Positions are along the axis from the belt's middle, plus toward the motor.
- Turns motor torque into belt thrust: at least 90 N from 2.4 N m. Peak torque 7.2 N m.
- Belt: HTD, 5 mm pitch, 30 wide, pulling up to 1.8 kN.
- Bearings 45 x 58 x 7 lie from 20 to 27 mm on both sides. Their seats must not grow tight up to 50 °C.
- Loose belt flanges, 45.1 bore and 4 mm thick, fit between teeth and bearings.
- Motor shaft ends at +5 and carries a 40 mm jaw-coupling hub that reaches from -7.5 to +22. Its soft spider is 12 thick, plus 1 mm pips on both faces, with six lobes 9.5 in diameter on a 15.25 mm radius. The pulley is the driven half, without backlash.
- The motor pulls off axially for service.
- 1,000 a year.

For 90 N from 2.4 N m the pitch radius can be 26.7 mm at most. 33 teeth give 26.26 mm and 91 N; 34 would miss.

The coupling has to sit inside the pulley, so toothed part, both journals and the driven jaws are one piece. It is sawn from toothed 6061-T6 bar and turned. The toothed part is 32 wide, which leaves the flanges their 4 mm up to the bearings.

A 41 mm bore on the motor's side takes the hub. At its bottom three jaws are milled 12.5 deep, and their flanks squeeze the spider's lobes 0.1 mm, which removes the backlash. A 7 mm web closes the pocket.

Aluminium grows more than a steel bearing ring. The far journal is therefore bored to 41 too, so both have a 2 mm wall that gives when warm. About 3 mm remains between the bore and the tooth roots.

CAD program (build123d, mm):

```python
"""Drive pulley. One piece with both hollow journals and the coupling's driven jaws; +z is the motor's side."""

import math
from build123d import *

WIDTH = 80
LEAD_IN = 0.5
PITCH = 5
TEETH = 33
LEAD = PITCH * TEETH
PITCH_R = LEAD / (2 * math.pi)
PULLEY_R = PITCH_R - 0.57
BELT_W = 30
GROOVE_R, GROOVE_DEPTH, GROOVE_TIP_R = 1.6, 2.2, 0.45
PULLEY_W = BELT_W + 2
ROOM_W = 40
DRIVE_BEARING = (45, 58, 7)  # 6809, C3 clearance
JOURNAL_D = DRIVE_BEARING[0] + 0.02
BEARING_IN = ROOM_W / 2
BEARING_OUT = BEARING_IN + DRIVE_BEARING[2]
JOURNAL_END = BEARING_OUT + LEAD_IN
JOURNAL_L = JOURNAL_END - PULLEY_W / 2
COUPLING_D = 40
COUPLING_ROOM_D = 41
COUPLING_CORE_D = 23
SPIDER_T = 12
SPIDER_PIP = 1
COUPLING_JAWS, COUPLING_JAW_H = 3, 12.5
LOBE_R = 4.75
LOBE_SEAT_R = 5.15
LOBE_SQUEEZE = 0.1
LOBE_AT = COUPLING_D / 2 - LOBE_R
LOBE_SEAT_ANGLE = 90 / COUPLING_JAWS - math.degrees((LOBE_SEAT_R - LOBE_R + LOBE_SQUEEZE) / LOBE_AT)
SHAFT_L = 35
SHAFT_END = WIDTH / 2 - SHAFT_L  # from the pulley's middle; the hub's clamping body ends flush with it, and only its jaws reach further in
SPIDER_FLOOR = SHAFT_END - SPIDER_T - 2 * SPIDER_PIP
BELOW = (Align.CENTER, Align.CENTER, Align.MAX)


def facing(points, normal):
    """Places at these points whose z points along the normal."""
    return [Plane(origin=point, z_dir=normal).location for point in points]


def pit(d, depth):
    Cylinder(d / 2, depth, align=BELOW, mode=Mode.SUBTRACT)


def led_in(d, size=LEAD_IN):
    Cone(d / 2, d / 2 + size, size, align=BELOW, mode=Mode.SUBTRACT)


def turned(points):
    """The half section (radius, z) of a round piece, to revolve about z."""
    with BuildSketch(Plane.XZ) as section:
        Polygon(*points, align=None)
    return section.sketch


def pulley_section():
    """Drawn pulley bar, HTD 5M, 33 teeth."""
    with BuildSketch() as section:
        Circle(PULLEY_R)
        with PolarLocations(PULLEY_R - GROOVE_DEPTH + GROOVE_R + 1, TEETH):
            SlotCenterToCenter(2, 2 * GROOVE_R, mode=Mode.SUBTRACT)
        fillet([v for v in section.vertices() if abs(math.hypot(v.X, v.Y) - PULLEY_R) < 0.01], GROOVE_TIP_R)
    return section.sketch


def lobe_seats(start):
    """The gaps between the jaws of one half of the coupling: each takes two lobes and a jaw of the other half."""
    with BuildSketch() as seats:
        for k in range(COUPLING_JAWS):
            with BuildLine(mode=Mode.PRIVATE) as middle:
                CenterArc((0, 0), LOBE_AT, start + k * 360 / COUPLING_JAWS - LOBE_SEAT_ANGLE, 2 * LOBE_SEAT_ANGLE)
            SlotArc(middle.edge(), 2 * LOBE_SEAT_R)
        Circle(COUPLING_CORE_D / 2)
    return seats.sketch


r, jaws_top = JOURNAL_D / 2, SPIDER_FLOOR + COUPLING_JAW_H
with BuildPart() as pulley:
    extrude(pulley_section(), amount=PULLEY_W / 2, both=True, dir=(0, 0, 1))
    revolve(turned([(0, -JOURNAL_END), (r - LEAD_IN, -JOURNAL_END), (r, -BEARING_OUT), (r, BEARING_OUT), (r - LEAD_IN, JOURNAL_END), (0, JOURNAL_END)]), Axis.Z)
    with Locations((0, 0, JOURNAL_END)):
        pit(COUPLING_ROOM_D, JOURNAL_END - jaws_top)
        led_in(COUPLING_ROOM_D)
    with Locations(facing([(0, 0, -JOURNAL_END)], (0, 0, -1))):  # the thin wall gives when warm, so the bearing keeps its clearance
        pit(COUPLING_ROOM_D, JOURNAL_L)
        led_in(COUPLING_ROOM_D)
    extrude(Pos(0, 0, SPIDER_FLOOR) * lobe_seats(0), amount=COUPLING_JAW_H, dir=(0, 0, 1), mode=Mode.SUBTRACT)

result = pulley.part
```
